Inside a flat vacuum pocket, 60 mm high and 179 long, a pumping element is pushed towards the closed end and needs something firm to stop against. Its two cathode plates, each 2 mm thick with outer faces 56 mm apart, must halt with their edges 22 mm from the end wall's inner face. One stop works near each end of the element, starting 78 mm from the pocket's middle; the anode, at 7 kV, reaches to 71 mm and needs at least 5 mm of clear vacuum. Each cathode edge presses with up to about 70 N. The pocket is baked at 250 °C and pumped to 1e-11 mbar, so no gas may be trapped. Yearly need: 1,200.

A plain 304L plate standing on edge is enough: 22 × 58 × 3 mm, laser-cut and deburred. The 22 mm sets where the cathodes stop. At 58 mm high it reaches past both cathodes' outer faces by 1 mm a side and still clears the pocket's walls by 1 mm, so one plate catches both edges.

Each contact is 2 × 3 mm, so 70 N gives about 12 MPa, far below yield. The plate starts 7 mm beyond the anode's end. It is welded to the end wall along one side only, because a weld all round would shut gas into the seam and feed it slowly into the vacuum.

The part in CadQuery (millimetres):

```python
"""Element rest."""

import cadquery as cq

WALL = 3
POCKET_TIP = 182
YOKE_TIP = 171
MAGNET_W = 100
CAGE_W = MAGNET_W + 2
ANODE_X = YOKE_TIP - CAGE_W / 2
CATHODE_W = 82
CATHODE_X = -1
CATHODE_FRONT = ANODE_X + CATHODE_X - CATHODE_W / 2
REST_L = POCKET_TIP - CATHODE_FRONT - CATHODE_W
REST_H = 58

result = cq.Workplane("XY").box(REST_L, REST_H, WALL, centered=(True, True, False))
```
